Inside a robot's turning forearm, a plastic cable tube of 85 mm outside diameter stands still. Its front end needs a support that lets the forearm turn round it, ±300° at up to 150°/s, with no lubricant and about 20 N of weight.

The support sits in a 132 mm bore of the forearm. Counted forward from the shoulder where this bore begins, the next piece closes it at 21 mm with a lip that has a 114 mm opening; the shoulder's own opening is 124 mm. The cable tube is pushed in blind from the rear, over 900 mm long, and ends at 28 mm. It arrives a few millimetres off centre. The inside may warm from 20 to 65 °C. One per robot, 1,500 a year.

Dry, slow and lightly loaded running suits acetal: at 25 rpm the bore slides at only 0.11 m/s. A ring this simple is turned from tube stock and needs no mould.

Heat sets the fits. Over 45 K a ring of this diameter grows about 0.65 mm and the iron round it 0.07, so I make the outside 131.4 mm, 0.6 under its bore. The inside is 85.6 mm, 0.6 over the cable tube. The ring may turn on either surface, which does no harm.

It is 20.8 mm long, 0.2 short of the lip. Shoulder and lip trap it, so it has no screws or clips. The rear of the bore opens in a 45° cone, 9 mm deep, to 103.6 mm. It catches a cable tube that comes in up to 9 mm off centre and leads it home.

The part in build123d (millimetres):

```python
"""Liner bush. Shut in between the forearm's shoulder and the next piece's lip, it carries the front end of the cable tube (the liner), which its cone finds.

z points forward along the forearm, and the shoulder is at z = 625.
"""

import math
from build123d import *

LEAD_IN = 0.8
X, Y, Z = Vector(1, 0, 0), Vector(0, 1, 0), Vector(0, 0, 1)
AXES = {"x": X, "y": Y, "z": Z}


def spot(axis, level, u=0, v=0):
    """The point at that level along an axis; u and v are the two other coordinates, in the order x, y, z."""
    return Vector({"x": (level, u, v), "y": (u, level, v), "z": (u, v, level)}[axis])


def facing(at, up, toward=None):
    """The place at a point with its z along up and its x along toward."""
    return Location(Plane(Vector(at), x_dir=toward, z_dir=up))


LINER_BUSH_D = 132
LINER_BUSH_Z = (625, 645)
LINER_D = 85


def bends(points):
    """For each corner (u, v, radius) of a closed outline: where its arc begins, its middle, and where it ends. A negative radius is a chamfer."""
    found = []
    for before, here, after in zip(points[-1:] + points, points, points[1:] + points):
        p, radius = Vector(here[:2]), here[2] if len(here) > 2 else 0
        a, b = ((Vector(other[:2]) - p).normalized() if radius else Vector() for other in (before, after))
        if radius <= 0:
            found.append((p - a * radius, None, p - b * radius))
            continue
        half = math.acos(a.dot(b)) / 2
        found.append((p + a * (radius / math.tan(half)), p + (a + b).normalized() * (radius / math.sin(half) - radius), p + b * (radius / math.tan(half))))
    return found


def sketch(points, lay):
    """A face inside straight lines and corner arcs; lay puts (u, v) in space."""
    arcs, edges = [[None if p is None else lay(p.X, p.Y) for p in bend] for bend in bends(points)], []
    for (start, middle, end), following in zip(arcs, arcs[1:] + arcs):
        if middle is not None:
            edges.append(Edge.make_three_point_arc(start, middle, end))
        edges += [Edge.make_line(a, b) for a, b in [(start, end)] * (middle is None) + [(end, following[0])] if (b - a).length > 1e-6]
    return Face(Wire(edges))


def section(axis, level, points):
    return sketch(points, lambda u, v: spot(axis, level, u, v))


def spun(profile, place=Location()):
    return Solid.revolve(section("y", 0, profile), 360, Axis.Z).moved(place)


def turned(profile, axis="z", centres=((0, 0),), mode=Mode.ADD):
    """A profile (radius, level, corner radius) revolved about an axis through each centre."""
    add([spun(profile, facing(spot(axis, 0, *c), AXES[axis])) for c in centres], mode=mode)


def stepped(start, outside, inside=(), gear=None):
    """The profile of a turned piece from steps (diameter, end level), with a lead-in on every outer corner but a gear's rim."""
    def side(steps):
        return [p for (d, end), begin in zip(steps, [start] + [s[1] for s in steps]) for p in ((d / 2, begin), (d / 2, end))]

    plain, profile = side(outside) + side(inside or [(0, outside[-1][1])])[::-1], []
    for before, here, after in zip(plain[-1:] + plain, plain, plain[1:] + plain):
        p = Vector(here)
        a, b = Vector(before) - p, Vector(after) - p
        size = 0 if gear and here[0] == gear.tip else min(LEAD_IN, 0.4 * a.length, 0.4 * b.length)
        profile += [tuple(p + leg.normalized() * size)[:2] for leg in (a, b)] if here[0] and b.cross(a).Z > 0 and size > 0.15 else [here]
    return profile


LINER_PLAY = 0.6  # in and round the bush: room for the acetal to grow by 45 K
LINER_BUSH_R, LINER_BUSH_END = (LINER_D + LINER_PLAY) / 2, LINER_BUSH_Z[1] + 0.8  # 0.2 short of the lip
LINER_BUSH_PROFILE = [*[p for p in stepped(LINER_BUSH_Z[0], [(LINER_BUSH_D - LINER_PLAY, LINER_BUSH_END)]) if p[0]],
                      (LINER_BUSH_R + LEAD_IN, LINER_BUSH_END), (LINER_BUSH_R, LINER_BUSH_END - LEAD_IN), (LINER_BUSH_R, LINER_BUSH_Z[0] + 9), (LINER_BUSH_R + 9, LINER_BUSH_Z[0])]

with BuildPart() as bush:
    turned(LINER_BUSH_PROFILE)

result = bush.part
```
